In a camera gimbal, the tilt motor sits at the foot of a hollow yoke leg made of two plates 25 mm apart. This part fills the leg there and carries the motor on its inner face. From the tilt axis, the plates have 3.4 mm holes at heights of -10, 10 and 34 mm, 6 mm outward from that face. The motor's base has four M3 threads, 4 mm deep, on a 19 mm circle: above, below, before and behind the axis.

The leg is 19 mm wide and ends 20 mm below the axis. The motor gives up to 0.4 N·m and bears half of a 0.8 kg camera cradle, through landings of 20 g. The craft flies outdoors, and 40 are needed each year.

Screws arrive from three directions here: the motor's along the tilt axis, and the plates' from front and rear. A solid block of 6061-T6 takes them all. It is milled from flat bar, and its sides are tapped in a jig.

The block is 25 mm across, to fit between the plates, and 62 mm high, from the leg's foot to 8 mm above the top screws. Three screws a side, spread over 44 mm, hold it against the motor's torque and the cradle's overhung weight. At 12 mm thick, it lets a standard M3 x 16 screw reach just 4 mm into the motor.

Threads and motor holes nearly meet, at 10 and 9.5 mm from the axis. The side threads are therefore 7 mm deep with 2 mm of drill beyond, which leaves 1.8 mm of metal between them. An 8 mm hole runs through on the axis.

The part in build123d (millimetres):

```python
"""Tilt motor block."""

from collections import namedtuple
from build123d import *

M3_CLEAR = 3.4
TAP_DRILL = {3: 2.5, 4: 3.3, 5: 4.2}
M3_DEPTH = 7
DRILL_PAST = 2
Motor = namedtuple("Motor", "d h can base lid crown stator stack shaft bore bearing base_holes bell_holes vented")
ring_of = lambda circle, count, start=0: [tuple(Vector(circle / 2, 0).rotate(Axis.Z, start + 360 / count * k))[:2] for k in range(count)]
TILT_MOTOR = Motor(46, 18, 1.3, 4, 4.5, 1, 40, 6, 6, 3.5, (13, 4), ring_of(19, 4), ring_of(20, 4, 45), False)
TILT_Z = 126
YOKE_GAP = 25
YOKE_FOOT = 106
YOKE_BLOCK_T, YOKE_BLOCK_FROM, YOKE_BLOCK_TO, YOKE_BLOCK_SCREWS = 12, YOKE_FOOT - TILT_Z, 42, (-10, 10, 34)  # heights from the tilt axis
TILT_WAY = 8
HANGING = (Align.CENTER, Align.CENTER, Align.MAX)
X = Vector(1, 0, 0)


def facing(point, way):
    """A place at the point, with its z along the way."""
    return Plane(origin=point, z_dir=way).location


def drilled(places, d, depth):
    with Locations(*places):
        Cylinder(d / 2, depth, align=HANGING, mode=Mode.SUBTRACT)


def tapped(places, d, depth, past=DRILL_PAST):
    """Blind threads, with the tap drill running on below them."""
    drilled(places, d, depth)
    drilled(places, TAP_DRILL[d], depth + past)


YOKE_BLOCK_THREADS = [facing((side * YOKE_GAP / 2, y, -YOKE_BLOCK_T / 2), side * X) for side in (-1, 1) for y in YOKE_BLOCK_SCREWS]


def yoke_block():
    """Fills the foot of a yoke leg. The tilt axis is z, the inner face z = 0, and y is up."""
    with BuildPart() as block:
        with Locations((0, YOKE_BLOCK_FROM)):
            Box(YOKE_GAP, YOKE_BLOCK_TO - YOKE_BLOCK_FROM, YOKE_BLOCK_T, align=(Align.CENTER, Align.MIN, Align.MAX))
        fillet(block.edges().filter_by(Axis.Z), 2)
        tapped(YOKE_BLOCK_THREADS, 3, M3_DEPTH)
    return block.part


blank = yoke_block()
with BuildPart() as block:
    add(blank)
    drilled([Pos(x, y) for x, y in TILT_MOTOR.base_holes], M3_CLEAR, YOKE_BLOCK_T)
    drilled([Pos()], TILT_WAY, YOKE_BLOCK_T)

result = block.part
```
